A tension spring takes part of the weight of the sweeping roller off its bristles. Please design the lever through which it pulls on the roller's frame.

The frame is welded to a steel tube, 25.4 outside with a 3 mm wall, and turns with it; the tube's axis is your datum. The spring hooks onto a steel post of 10 mm diameter, 70 from that axis and parallel to it. The hook lies 11 outside the lever's face. With the roller raised, the pull is 75 N, at 51° to the line from tube to post. With it worn and lowered, after 29° of swing, it is 130 N and nearly square to that line.

The lever is fixed to the tube for good, behind the roller's tunnel, in spray and dust. One per sweeper, 100 a year.

Tube and post are both steel and stay put, so a welded plate is the simplest lever: S235, laser-cut, 4.76 mm thick.

Strength is not the issue. At the tube's edge the plate is 36 mm deep, and 130 N on 57 mm gives about 7 MPa. The hook's offset adds a twist of 1.7 Nm, some 11 MPa at the narrow end. What the thickness buys is a seat for the post and enough metal to weld to the tube's 3 mm wall.

The hole for the tube is 25.6 mm and the one for the post 10.2 mm, so both slide in. In so thin a plate that play lets either lean by 2 to 3°, which is about 3 mm at the lever's end, so both are set square before they are tacked. The outline tapers from 39 mm round the tube to 23 mm at the post, with rounded ends that leave metal all round both holes. Being flat, it can be turned to any angle on the tube before it is tacked.

The part in CadQuery (millimetres):

```python
"""Spring horn."""

import cadquery as cq

LIGHT = 4.76
TUBE = 25.4
POST_D = 10
HORN = (70, 80)


def make_spring_horn():
    """On the pivot tube; x runs to its post."""
    return (
        cq.Workplane("XY")
        .polyline([(-20, -22), (HORN[0] + 11, -10), (HORN[0] + 11, 10), (-20, 22)])
        .close()
        .extrude(LIGHT)
        .edges("|Z and <X")
        .fillet(19)
        .edges("|Z and >X")
        .fillet(9)
        .faces(">Z")
        .workplane(origin=(0, 0, 0))
        .hole(TUBE + 0.2)
        .faces(">Z")
        .workplane(origin=(HORN[0], 0, 0))
        .hole(POST_D + 0.2)
    )


result = make_spring_horn()
```
